A small racing drone's nose camera sits under a removable cover that locates it from above. This part supports it from below and joins the cover to the frame. Datum: craft centre, ground z = 0, nose toward -y; mm.

- Frame posts at (±18, 0), 2.8 across, tips at z 22.9. Grommets 5 across surround them and must be held down to z 22.4.
- Cover: bosses at the same points end at z 23.7, with 1.4 mm screws through them. Two 1.6 mm pins at (±10.6, 0) reach down to z 23.5.
- Camera: looks up 10°; bezel face centred at (0, -15.8, 35.1). Bezel 10 across and 3.6 long, then a 7 mm barrel, then a 9 mm square mount from 6 to 11. Directly behind the mount is the camera's board, 13 wide and 12 high, which reaches 1.5 below it.
- A sponge 8 x 4 x 1.5 under the mount is squeezed to 1 mm.
- An aerial wire lies below, up to z 23.6 near the middle.
- The cover's inside half width is 6.5 at y -11, and 5 at y -12.5.
- Knocks on the lens must not reach the camera's board.
- Yearly need: 20,000.

The lens takes the knocks, so the main feature is a fork round the 7 mm barrel, 0.05 mm behind the bezel at the height of the lens axis. A blow then passes from bezel to fork, and not through the mount to the board.

The fork is the front of a hollow pedestal with 1.1 mm walls, its front corners cut to fit the narrowing cover. Behind it a seat leans with the camera, 1 mm below the mount, and squeezes the sponge by a third. Cheeks that reach 2 mm up the mount's sides keep it central, with 0.05 mm each side.

A bridge joins the pedestal to two 5 mm wide eyes. It lies at z 22.4 on the grommets and steps up to z 24 in the middle, clear of the aerial wire. Sockets 0.5 mm deep drop over the post tips. Holes of 1.56 mm press on the cover's pins, so cover, camera and cradle handle as one unit.

It is injection moulded in ABS. All features open up or down, so two mould plates are enough.

CAD program (CadQuery, mm):

```python
"""Camera cradle."""

import math
import cadquery as cq

ARM = 23  # motor axes from the centre, each way
POST_RADIUS = 18  # the 25.5 mm square of whoop flight boards, turned 45 degrees
POSTS = [(0, -POST_RADIUS), (0, POST_RADIUS), (-POST_RADIUS, 0), (POST_RADIUS, 0)]
DRAFT = 1
POST_D = 2.8
POST_TOP = 22.4
POST_SPIGOT = 0.5  # the side posts stand so much higher, and locate the camera's cradle
SCREW_CLEARANCE = 1.8
DOWEL_X, DOWEL_D, DOWEL_PRESS = 10.6, 1.6, 0.04  # the cover's two pins press into the cradle
LENS_Y, LENS_Z, CAMERA_TILT = -15.8, 35.1, 10
BEZEL_LENGTH = 3.6
LENS_THREAD = 7
MOUNT_SIDE = 9
MOUNT_TO = 11
PCB = 0.8
CRADLE_WALL, CRADLE_DECK, CRADLE_EYE_D, CRADLE_EYE_TOP = 1.1, 24, 5, 23.7
CRADLE_STEP, CRADLE_FRONT, CRADLE_BACK, CRADLE_HALF = (12, 14), -12.5, 2.5, 4.8
SEAT_TO = 10.4
CHEEK_HEIGHT = 2
CAMERA_PLAY = 0.1
SADDLE_THICK = 1.3  # a fork round the lens's barrel, behind the bezel, takes a knock on the lens
CAMERA_PAD_GAP = 1
CAMERA = cq.Location((0, LENS_Y, LENS_Z), (-CAMERA_TILT, 0, 0))  # origin in the bezel's face, +y into the camera


def lean(height, angle=DRAFT):
    return height * math.tan(math.radians(angle))


def on_camera(along, up):
    """y and z of a point so far behind the bezel's face and so far above the lens's axis."""
    _, y, z = (CAMERA * cq.Location((0, along, up))).toTuple()[0]
    return y, z


def cradle_underside():
    """Across the craft: the cradle lies on the side posts and arches over the aerial wire."""
    inner, outer = CRADLE_STEP
    left = [(inner, CRADLE_DECK), (outer, POST_TOP), (POST_RADIUS + CRADLE_EYE_D, POST_TOP)]
    return [(-x, z) for x, z in left[::-1]] + left


def pedestal(wall):
    """The block under the camera, wall inside its skin: its front rises behind the bezel, and its seat leans with the camera."""
    front, top = on_camera(BEZEL_LENGTH + CAMERA_PLAY / 2, 0)
    back, _ = on_camera(SEAT_TO, -MOUNT_SIDE / 2 - CAMERA_PAD_GAP)
    slope = lean(top - CRADLE_DECK)
    half = MOUNT_SIDE / 2 + CRADLE_WALL + slope - wall
    y0, y1 = front - slope + wall, back + slope - wall
    corner = SADDLE_THICK - wall / 2
    block = (
        cq.Workplane("XY", origin=(0, 0, CRADLE_DECK))
        .polyline([(corner - half, y0), (half - corner, y0), (half, y0 + corner), (half, y1), (-half, y1), (-half, y0 + corner)])
        .close()
        .extrude(top - CRADLE_DECK if not wall else 5, taper=DRAFT)
    )
    if wall:
        above = (
            cq.Workplane(cq.Plane(CAMERA))
            .workplane(offset=-MOUNT_SIDE / 2 - CAMERA_PAD_GAP - wall)
            .rect(60, 60)
            .extrude(20)
        )
        block = block.cut(above)
    return block


def camera_bed():
    """What the pedestal leaves free: the fork for the barrel, the seat between two cheeks, and all above the cheeks."""
    front, top = on_camera(BEZEL_LENGTH + CAMERA_PLAY / 2, 0)
    half, seat, cheek = (MOUNT_SIDE + CAMERA_PLAY) / 2, -MOUNT_SIDE / 2 - CAMERA_PAD_GAP, CHEEK_HEIGHT - MOUNT_SIDE / 2
    right = [(half - 0.3, seat), (half, seat + 0.3), (half + 0.03, cheek - 0.5), (half + 0.3, cheek), (MOUNT_SIDE, cheek), (MOUNT_SIDE, MOUNT_SIDE)]
    bed = (
        cq.Workplane("XZ")
        .polyline(right + [(-x, z) for x, z in right[::-1]])
        .close()
        .extrude(-MOUNT_TO - PCB)
    )
    barrel = (LENS_THREAD + CAMERA_PLAY) / 2
    fork = (
        cq.Workplane("XZ")
        .moveTo(barrel, 0)
        .lineTo(barrel + 0.1, 2)
        .lineTo(-barrel - 0.1, 2)
        .lineTo(-barrel, 0)
        .threePointArc((0, -barrel), (barrel, 0))
        .close()
        .extrude(-MOUNT_TO)
    )
    behind_saddle = (
        cq.Workplane(cq.Plane((0, front + SADDLE_THICK, top), (1, 0, 0), (0, 1, lean(1))))
        .rect(60, 60)
        .extrude(30)
    )
    return (
        cq.Workplane(obj=bed.val().moved(CAMERA))
        .intersect(behind_saddle)
        .union(cq.Workplane(obj=fork.val().moved(CAMERA)))
    )


def post_sockets():
    """Under each eye of the cradle, for the tip of a side post."""
    socket = cq.Solid.makeCone(POST_D / 2 + 0.3, POST_D / 2 + 0.03, POST_SPIGOT)
    return (
        cq.Workplane("XY", origin=(0, 0, POST_TOP))
        .pushPoints(POSTS[2:])
        .eachpoint(lambda loc: socket.moved(loc), True)
    )


def make_cradle():
    under, eye = cradle_underside(), CRADLE_EYE_D / 2
    over = [(x + math.copysign(0.4, x), max(z + CRADLE_WALL, CRADLE_EYE_TOP)) for x, z in under]
    arch = cq.Workplane("XZ").polyline(under + over[::-1]).close().extrude(ARM, both=True)

    left = [(CRADLE_HALF, CRADLE_FRONT), (CRADLE_HALF + 1.5, CRADLE_FRONT + 1.5), (DOWEL_X, -eye), (DOWEL_X, CRADLE_BACK)]
    plan = (
        cq.Workplane("XY")
        .slot2D(2 * POST_RADIUS + CRADLE_EYE_D, CRADLE_EYE_D)
        .extrude(LENS_Z)
        .union(
            cq.Workplane("XY")
            .polyline(left + [(-x, y) for x, y in left[::-1]])
            .close()
            .extrude(LENS_Z)
        )
    )
    screws = cq.Workplane("XY").pushPoints(POSTS[2:]).circle(SCREW_CLEARANCE / 2).extrude(LENS_Z)
    dowels = (
        cq.Workplane("XY")
        .pushPoints([(-DOWEL_X, 0), (DOWEL_X, 0)])
        .circle((DOWEL_D - DOWEL_PRESS) / 2)
        .extrude(LENS_Z)
    )
    return (
        arch.intersect(plan)
        .cut(screws)
        .cut(dowels)
        .union(pedestal(0))
        .cut(camera_bed())
        .cut(pedestal(CRADLE_WALL))
        .cut(post_sockets())
    )


result = make_cradle()
```
